Air blows grains of sugar up an 8 mm bore into a spinning cup, and they have to end at the cup's wall, not leave with the air. This part hangs from the middle of the cup's lid and spins with it at up to 5,000 rpm and about 200 °C. Heights are from the lid's underside: the cup's floor lies 16 mm below and the bore's mouth 18 mm below. The wall is 82 mm across. The lid is 4 mm thick, with a 5.5 mm centre hole for an M5 × 10 screw from above, and six 7 mm air vents on a 32 mm circle. Rinse water follows the sugar. 300 a year.

The jet comes straight up, so the part meets it with a cone, from 4 to 18 mm across, that turns the grains outward. A disc 50 mm across and 2 mm thick carries on from there. It covers the vents, which reach out to 39 mm, so nothing flies directly into them. Air must go round the disc and back through a 4 mm gap, and the heavier grains keep going to the wall.

The cone's tip ends 12 mm down, 6 mm above the bore's mouth. The hub is 18 mm across and leaves the vents free. It is tapped M5, 7.5 mm deep, for the 6 mm of screw that comes through the lid.

It weighs about 15 g and spinning stresses it by less than 1 MPa, so 6061 is strong enough even hot. It is turned in two set-ups.

The model, in build123d:

```python
"""Sugar deflector. Its cone and disc throw the sugar to the cup's wall; only air turns back over the disc to the lid's vents."""

import math
from build123d import *

CUT = Mode.SUBTRACT
HOME = Location()  # the middle of the hub's top face, which meets the lid's underside
DEFLECTOR = (50, 12, 4, 18)


def corner_points(corners):
    """Where each corner's rounding begins, its middle and its end. A corner is (x, y), (x, y, radius) or (x, y, -chamfer)."""
    result = []
    for k, corner in enumerate(corners):
        p, r = Vector(*corner[:2]), corner[2] if len(corner) > 2 else 0
        if not r:
            result.append((p, None, p))
            continue
        a, b = ((Vector(*corners[(k + s) % len(corners)][:2]) - p).normalized() for s in (-1, 1))
        half = math.radians(a.get_angle(b)) / 2
        back = r / math.tan(half) if r > 0 else -r
        result.append((p + a * back, p + (a + b).normalized() * r * (1 / math.sin(half) - 1) if r > 0 else None, p + b * back))
    return result


def outline(corners):
    """The face inside the corners."""
    points, edges = corner_points(corners), []
    for (start, mid, end), following in zip(points, points[1:] + points[:1]):
        if (end - start).length > 1e-6:
            edges.append(Edge.make_three_point_arc(start, mid, end) if mid is not None else Edge.make_line(start, end))
        if (following[0] - end).length > 1e-6:
            edges.append(Edge.make_line(end, following[0]))
    return Face(Wire(edges))


def turned(profile, mode=Mode.ADD):
    """Revolves (radius, z) corners about z."""
    revolve(Plane.XZ * outline(profile), Axis.Z, mode=mode)


def blind(seats, d, depth, start=0, tap=False):
    """Drilled holes with their point; a tapped one is drilled 2 deeper at its core size."""
    core = d - PITCH[d] if tap else d
    end = start + depth + 2 * tap
    profile = [(0, -start), (d / 2, -start), (d / 2, -start - depth), *([(core / 2, -start - depth), (core / 2, -end)] if tap else []), (0, -end - core * 0.3)]
    tool = Solid.revolve(Plane.XZ * outline(profile), 360, Axis.Z)
    with Locations(*seats):
        add(tool, mode=CUT)


PITCH = {3: 0.5, 4: 0.7, 5: 0.8, 6: 1, 8: 1.25, 24: 2}

d, h, gap, hub = DEFLECTOR
with BuildPart() as p:
    turned([(0, -h), (2, -h), (hub / 2, -gap - 2), (d / 2, -gap - 2), (d / 2, -gap), (hub / 2, -gap), (hub / 2, 0, -0.3), (0, 0)])
    blind([HOME], 5, 7.5, tap=True)

result = p.part
```
